This box encloses the electrical terminals on top of a motor that gets hosed down (IP55).

Origin: the centre of the frame's pedestal, on its top face; x points to the side where the cable enters. The pedestal is 93 mm square and open in the middle, with M4 tapped holes at x ±24, y ±39.5. A terminal board, 36 mm in x by 56 mm in y, stands on it and reaches 26 mm high. An earth screw sits at y 37. Both must be reachable from above with the box in place. The rubber gasket below is 1.25 mm thick when squeezed.

A cable gland M20 x 1.5, with a 24 mm hexagon, enters from +x. Some sites want a second cable beside it. A lid with its own gasket closes the top, held by M4 screws on an 87 mm square.

2,500 a year.

Thin walls, a threaded entry and a flat sealing rim in one piece point to a die casting in A380. The box is 97 mm square at the rim and 34 mm high, which puts the rim 9 mm above the terminals. The walls are 3 mm with 1.5° of draft. The floor is mostly open, so the board and earth screw stay in reach, and only a margin with four 4.8 mm holes rests on the gasket.

In the corners the mouth steps inwards round the lid's screws. The screws therefore lie outside the seal, and water along a thread doesn't get in.

Two cable positions sit 19 mm either side of the middle, 15 mm above the underside, where the gland's hexagon clears the bottom edge. A pad thickens the wall there to 5 mm for the M20 thread. The second position is a knock-out with a 2 mm skin, closed until a site needs it and opens it out for its gland.

CAD program (OpenSCAD, mm):

```openscad
// Terminal box. Here z = 0 is its underside, which lies on the squeezed gasket,
// 1.25 mm above the pedestal's top face.

$fn = 96;

DIE_DRAFT = 1.5;
PEDESTAL_W = 93;
BOX_W = 97;
BOX_H = 34;
BOX_WALL = 3;
LID_SCREWS = 87;
GLAND_D = 20;
ENTRY_OFFSET = 19;
ENTRY_H = 15;
ENTRY_FACE = 50;
BOX_SCREWS = [48, 79];
BOX_TAP = 10;
eps = 0.01;

function corners(width, length) =
    [for (x = [-1, 1], y = [-1, 1]) [x * width / 2, y * length / 2]];

module rounded(width, length, radius) {
    offset(r = radius)
        square([width - 2 * radius, length - 2 * radius], center = true);
}

// A rounded block with its sides leaning in from z = 0 up.
module drafted(width, length, radius, height, angle) {
    hull()
        for (p = corners(width - 2 * radius, length - 2 * radius))
            translate(p)
                cylinder(r1 = radius, r2 = radius - height * tan(angle), h = height);
}

// Holes that go down into a face at z = 0.
module holes(places, diameter, depth) {
    for (p = places)
        translate([p[0], p[1], -depth])
            cylinder(d = diameter, h = depth + eps);
}

module facing_front(z) {
    translate([0, 0, z]) rotate([0, 180, 0]) children();
}

module facing_entry(x) {
    translate([x, 0, 0]) rotate([90, 0, 90]) children();
}

module pedestal_opening(boss_d = 11, clear = 6) {
    difference() {
        rounded(PEDESTAL_W - 2 * BOX_WALL, PEDESTAL_W - 2 * BOX_WALL, 5);
        for (p = corners(BOX_SCREWS[0], BOX_SCREWS[1]))
            hull()
                for (k = [1, 1.4])
                    translate([p[0], k * p[1]]) circle(d = boss_d);
        for (p = corners(LID_SCREWS + 14, LID_SCREWS + 14))
            translate(p) rounded(14 + 2 * clear, 14 + 2 * clear, clear);
    }
}

// A drafted square whose corners stay clear of the lid's screws.
module box_mouth(width, clear, depth) {
    difference() {
        translate([0, 0, -eps])
            linear_extrude(height = depth + eps, scale = 1 - 2 * depth * tan(DIE_DRAFT) / width)
                square(width, center = true);
        for (p = corners(LID_SCREWS + 14, LID_SCREWS + 14))
            translate([p[0], p[1], -2 * eps])
                drafted(14 + 2 * clear, 14 + 2 * clear, clear, depth + 4 * eps, -DIE_DRAFT);
    }
}

module terminal_box_blank() {
    difference() {
        union() {
            facing_front(BOX_H) drafted(BOX_W, BOX_W, 6, BOX_H, DIE_DRAFT);
            // pad for two cable entries
            translate([0, 0, ENTRY_H])
                facing_entry(ENTRY_FACE - 4)
                    drafted(2 * ENTRY_OFFSET + 30, 28, 8, 4, 5);
        }
        // knock-out
        facing_entry(ENTRY_FACE)
            translate([-ENTRY_OFFSET, ENTRY_H, -3])
                cylinder(r1 = 7, r2 = 8, h = 3 + eps);
        facing_front(BOX_H) box_mouth(BOX_W - 2 * BOX_WALL, 4, BOX_H - BOX_WALL);
        translate([0, 0, -eps])
            linear_extrude(height = BOX_WALL + 2 * eps) pedestal_opening();
        translate([0, 0, BOX_WALL])
            holes(corners(BOX_SCREWS[0], BOX_SCREWS[1]), 4.8, BOX_WALL + eps);
    }
}

difference() {
    terminal_box_blank();
    translate([0, 0, BOX_H])
        holes(corners(LID_SCREWS, LID_SCREWS), 4, BOX_TAP);
    facing_entry(ENTRY_FACE)
        holes([[ENTRY_OFFSET, ENTRY_H]], GLAND_D, 7);
}
```
